- Service door in a robot's flank, for reaching tank fillers, filters and the engine.
- Two per robot, one on each side: 80 a year. One shape should serve both sides.
- Datum: hinge axis, level with the lower hinge's middle. d runs forward, z up, in mm.
- The opening's corners are (684, −174), (27, −35), (27, 161) and (527, 40). The wall outside is flat for 35 round it.
- Below, a ledge runs from (726, −206) to (8, −54); the door must swing clear of it.
- Two weld-on hinges, 80 long and 12 in diameter, stand at z = 0 and 140. The door opens 115°.
- A quarter-turn latch with an M22 neck sits at (464, 30). Its cam grips behind the opening's upper edge.
- Rain, hose spray and heat.

The door closes from outside onto a flat wall, so it can be a flat plate. I cut it from 3 mm S355 by laser. Without folds, the same piece turns over to serve either side. It weighs about 3.5 kg.

The outline follows the opening and laps it by at least 17 mm, which keeps direct spray out. The lower edge stays about 5 mm above the ledge.

At the hinge the plate ends 8 mm from the axis. That clears the 6 mm radius of the hinge barrel and leaves the leaves an edge to be welded to.

Corners have an 8 mm radius, for hands pass here. The latch needs one 22.5 mm hole. S355 adds no stiffness over mild steel, but it takes a harder knock before it stays bent.

The part in CadQuery (millimetres):

```python
"""Door. The program's x runs aft and is 259 - d; its y is the brief's z + 900."""

import cadquery as cq

NECK_HOLE = 22.5

SKIN = 3
CORNER_RADIUS = 8
DOOR = [(-467, 699), (251, 851), (251, 1095), (-285, 968)]
LATCH_AT = (-205, 930)

result = (
    cq.Workplane("XY")
    .polyline(DOOR)
    .close()
    .extrude(SKIN)
    .edges("|Z")
    .fillet(CORNER_RADIUS)
    .pushPoints([LATCH_AT])
    .circle(NECK_HOLE / 2)
    .cutBlind(SKIN)
)
```
